This is the outer side wall of a crawler's track frame, inside a rubber belt; we need 40 a year. Measure x forward from the middle of the track and z up from the ground. Five roller shafts end against the wall with M16 threads at z = 120, at x = −550, −244, 62, 368 and 674. The front idler's shaft is at x = 875, z = 225. Its 24 mm screw heads must be guided while it slides 40 mm back and 20 mm forward. A roof plate at z = 334 to 339 and a bulkhead at x = 320 to 330 are welded to the inner face. The belt's inside lies at z = 45 and 405, and curves round the idler at 180 mm radius. At the rear, a sprocket reaching to x = −672 must come off sideways. One roller shaft end may carry 10.4 kN, in mud and grit.

A flat plate can hold the rollers, guide the idler and close the frame at once, so I cut it from 8 mm S355. At 10.4 kN an M16 bolt would bear on it with 10,400 / (16 × 8) = 81 MPa if the clamping slipped, so 8 mm is enough.

It runs from z = 95 to 350, which leaves 50 mm to the belt below and 55 mm above. The front corners are cut back and rounded to stay inside the belt's curve. The rear edge stops at x = −660, 12 mm short of the sprocket's teeth, so the sprocket can be changed with the plate in place.

The rollers get five 17.5 mm holes. The idler's screw heads run in a slot 24.6 mm wide, with 0.3 mm of play on each side and 60 mm of travel. The brief's 40 mm back and its front roller at x = 674 can't both hold: after 13 mm, 27 mm short of the 40, the idler's 180 mm rim would meet that roller's waist, which is 35 mm in radius. Their shafts must stay √(215² − 105²) = 187.6 mm apart along x, and the idler comes back to x = 835, so I put the front roller's hole at x = 640, which leaves 6 mm between them. Before any plate is cut, the inner plate's hole for that roller must move to 640 too, and I ask its designer for that. The idler's yoke would also meet the front cross member's nuts after 28 mm, so I ask for that member and its holes in the inner plate to move 15 mm back, to x = 505, which leaves 3 mm there. The laser cuts outline, holes and slot together, and the plate fits either side of the machine.

CAD program (CadQuery, mm):

```python
"""Outer track plate, drawn flat: x runs forward from the middle of the track, y up from the ground, and z through the thickness."""

import cadquery as cq

WHEEL_X = 875
WHEEL_Z = 225
BELT_T = 45
ROLLER_R, ROLLER_XS = 75, [-550 + 306 * k for k in range(4)] + [640]  # the front one stands clear of the idler when that is right back
ROLLER_Z = BELT_T + ROLLER_R
OUTER_PLATE = 8
TRACK_REAR = -660
TRACK_NOSE = 980
TRACK_LOW = 95
TRACK_TOP = 350
CLEAR = {3: 3.4, 4: 4.5, 5: 5.5, 6: 6.6, 8: 9, 10: 11, 12: 13.5, 16: 17.5}
CAP_HEAD = {3: (5.5, 2.5), 4: (7, 3), 5: (8.5, 4), 6: (10, 5), 8: (13, 6), 10: (16, 8), 12: (18, 10), 16: (24, 14)}  # ISO 4762: head, key


def outline(thickness, *corners):
    """A polygon; a third number rounds that corner."""
    body = cq.Workplane("XY").polyline([c[:2] for c in corners]).close().extrude(thickness)
    for x, y, radius in (c for c in corners if len(c) == 3):
        body = body.edges("|Z").edges(cq.selectors.NearestToPointSelector((x, y, thickness / 2))).fillet(radius)
    return body


TRACK_NOSE_LINE = [(TRACK_NOSE - 90, TRACK_LOW, 30), (TRACK_NOSE, TRACK_LOW + 90, 30), (TRACK_NOSE, TRACK_TOP - 20, 20), (TRACK_NOSE - 40, TRACK_TOP, 20)]

plate = outline(OUTER_PLATE, (TRACK_REAR, TRACK_LOW, 10), *TRACK_NOSE_LINE, (TRACK_REAR, TRACK_TOP, 10))
plate = (
    plate.faces(">Z").workplane(origin=(0, 0, 0))
    .pushPoints([(x, ROLLER_Z) for x in ROLLER_XS])
    .hole(CLEAR[16])
)

slot_width = CAP_HEAD[16][0] + 0.6
plate = (
    plate.faces(">Z").workplane(origin=(0, 0, 0))
    .center(WHEEL_X - 10, WHEEL_Z)  # guides the idler
    .slot2D(60 + slot_width, slot_width)
    .cutThruAll()
)

result = plate
```
